This is a flat closing piece for one end of a welded jaw box. It also takes load from the pin that locks the jaw to its arm.

In plan, the box's front and side walls meet at a sharp outer corner with 112° between them; the real corner has a 34 mm outside radius. The front wall is 140 mm long, the side wall 99 mm. The locking pin, 25 mm nominal, stands 46 mm inside the front's outer face and 58 mm inside the side's. A boss 42 mm across and 15 mm high, with the pin's fitted bore, will be welded on your outer face. Its side has an M6 hole 7.5 mm above that face, for a screw with a 10 mm head. The arm's plate slides in 0.5 mm under your inner face.

A 40 mm hinge knuckle rises past you, centred 123 mm along the side wall and 5 mm inside its outer face. Through the boss comes up to 50 kN, roughly along the front wall and away from the corner. Eight a year; painted, for use in seawater.

The boss holds the pin, so the plate's task is to carry 50 kN from the boss's weld into the box. A weld of 5 mm throat has a 7 mm leg, which would run under the head of the boss's screw and into its hole, so 16 mm of the seam stays open there. The rest of the way round 42 mm has some 580 mm² and sees 86 MPa in shear. The load acts 7.5 mm above the plate, and its tilt adds up to 78 MPa at the ends of the gap: together some 116 MPa, where such a weld may carry about 240. Weldable S355, 10 mm thick like the walls, suits that.

The outline is laser-cut. It follows the outer faces of both walls, with the same 34 mm corner. Along the side it ends at 95 mm, which leaves about 7 mm to the hinge knuckle. At the rear it runs back past the pin in two large curves, so the hole sits well inside the plate.

The pin's hole is 25.3 mm, wider than the boss's bore, so the pin bears in the boss and the hole needs no reaming. The outer edge along front, corner and side is rounded by 6 mm on the mill. That rounding is on one face only, so this piece has a hand.

CAD program (CadQuery, mm):

```python
"""Right hand cheek. x and y count from the arm's pivot, so the box's sharp corner lies at JAW_CORNER; the inner face is at z = 0, the rounded outer face up."""

import math
import cadquery as cq

LOCK = (84, -173)
LOCK_D = 25
JAW_T = 10
JAW_CORNER, JAW_FRONT_ANGLE, JAW_SIDE_ANGLE = (121, -225), 171, 59  # outer faces of the jaw box
JAW_FRONT, JAW_SIDE, JAW_BEND_R, CHEEK_ROUND = 140, 99, 24, 6
LASER_PLAY = 0.3


def polar(r, angle, about=(0, 0)):
    return about[0] + r * math.cos(math.radians(angle)), about[1] + r * math.sin(math.radians(angle))


def upright(spot):
    """Selects the plate's upright edge at a corner (x, y)."""
    return cq.selectors.NearestToPointSelector((*spot, JAW_T / 2))


front = polar(JAW_FRONT, JAW_FRONT_ANGLE, JAW_CORNER)
side = polar(JAW_SIDE - 4, JAW_SIDE_ANGLE, JAW_CORNER)
CHEEK_REAR = [(90, -84, 50), (-12, -98, 55)]  # x, y, radius

cheek = (
    cq.Workplane("XY")
    .polyline([front, JAW_CORNER, side] + [(x, y) for x, y, r in CHEEK_REAR])
    .close()
    .moveTo(*LOCK)
    .circle((LOCK_D + LASER_PLAY) / 2)
    .extrude(JAW_T)
    .edges(upright(JAW_CORNER))
    .fillet(JAW_BEND_R + JAW_T)
)
for x, y, r in CHEEK_REAR:
    cheek = cheek.edges(upright((x, y))).fillet(r)

# The rounded outer edge runs out past both ends of the cheek
run_out = [polar(20, JAW_FRONT_ANGLE, front), JAW_CORNER, polar(20, JAW_SIDE_ANGLE, side)]
core = (
    cq.Workplane("XY")
    .polyline(run_out + [(run_out[2][0], 0), (run_out[0][0], 0)])
    .close()
    .extrude(JAW_T)
    .edges(upright(JAW_CORNER))
    .fillet(JAW_BEND_R + JAW_T)
    .faces(">Z")
    .edges()
    .filter(lambda e: max(e.startPoint().y, e.endPoint().y) < -1)
    .fillet(CHEEK_ROUND)
)

result = cheek.intersect(core)
```
